- Holds one of the two plain bushes in which a sprung wheel's rocker swings, in the side wall of a tracked machine's roller beam.
- Datum: the beam's middle plane and the pivot's axis.
- Beam wall: S235, 5 mm thick, outer face 21 mm from the plane. Its hole can be cut to suit.
- Bush: 23 mm outside, 20 mm long, with a flange 30 mm across and 1.5 mm thick on the inner end. It needs an H7 seat in line with the opposite one. The flange's back lies 13.7 mm from the plane.
- An O-ring, 30 mm inside and 2 mm thick, lies round the flange and keeps dirt out of the bush's inner end. It is squeezed between the rocker, whose face is 12 mm from the plane, and a flat face level with the flange's back.
- The pivot pin ends 35 mm from the plane. A push-in cap for a 23 mm bore, 5 mm deep with a 27 mm rim, closes the outside.
- A brace meets the wall 22 mm above the axis.
- Load: up to 5 kN across the axis. Mud and water outside.
- 1,600 a year.

The bush needs far more length than a 5 mm wall offers, and two seats that line up after welding. I turn a stepped boss from S235 bar, which welds to the beam without trouble.

A 35 mm spigot goes through the wall and ends 13.7 mm from the middle plane, where its face carries the whole bush flange and the O-ring round it, which reaches out to 34 mm. A 38 mm shoulder stops on the wall's outer face and takes the weld. Its 19 mm radius stays 3 mm under the brace.

Outside the wall the boss is 21 mm long, so it ends 42 mm from the plane. The cap then reaches in to 37 mm, 2 mm clear of the pin.

Welding would pull a finished bore out of line. The boss therefore gets a pilot bore, and each pair is reamed to 23 mm in one pass through the welded beam. At 5 kN the bush presses its seat with about 11 MPa. Chamfers of 0.5 mm lead the bush and cap in.

The model, in OpenSCAD:

```openscad
// Pivot boss. Its shoulder lies on the beam wall's outer face at z = 0, and z points outward.
// Each pair is welded against a gauge, which keeps their gap, and is then reamed in line.
// The bore is drawn as reamed, not as the pilot bore that the boss is turned with.

$fn = 96;

LEAD_IN = 0.5;
PIVOT_FACE = [50, 24];
BUSH_D = 23;
BUSH_FLANGE = [30, 1.5];
PIVOT_END_PLAY = 0.2;
PIVOT_BOSS = [38, 21];
BOSS_SPIGOT = 35;
BEAM_T = 5;
BEAM_GAP = 32;

BEAM_W = BEAM_GAP + 2 * BEAM_T;
BOSS_FACE = PIVOT_FACE[1] / 2 + PIVOT_END_PLAY + BUSH_FLANGE[1];
BOSS_REACH = BEAM_W / 2 - BOSS_FACE;

outside = PIVOT_BOSS[0];
length = PIVOT_BOSS[1];

module boss() {
    rotate_extrude()
        polygon([
            // spigot
            [BUSH_D / 2 + LEAD_IN, -BOSS_REACH],
            [BOSS_SPIGOT / 2 - LEAD_IN, -BOSS_REACH],
            [BOSS_SPIGOT / 2, -BOSS_REACH + LEAD_IN],
            [BOSS_SPIGOT / 2, 0],
            // shoulder and outside
            [outside / 2, 0],
            [outside / 2, length - LEAD_IN],
            [outside / 2 - LEAD_IN, length],
            // bore
            [BUSH_D / 2 + LEAD_IN, length],
            [BUSH_D / 2, length - LEAD_IN],
            [BUSH_D / 2, -BOSS_REACH + LEAD_IN]
        ]);
}

boss();
```
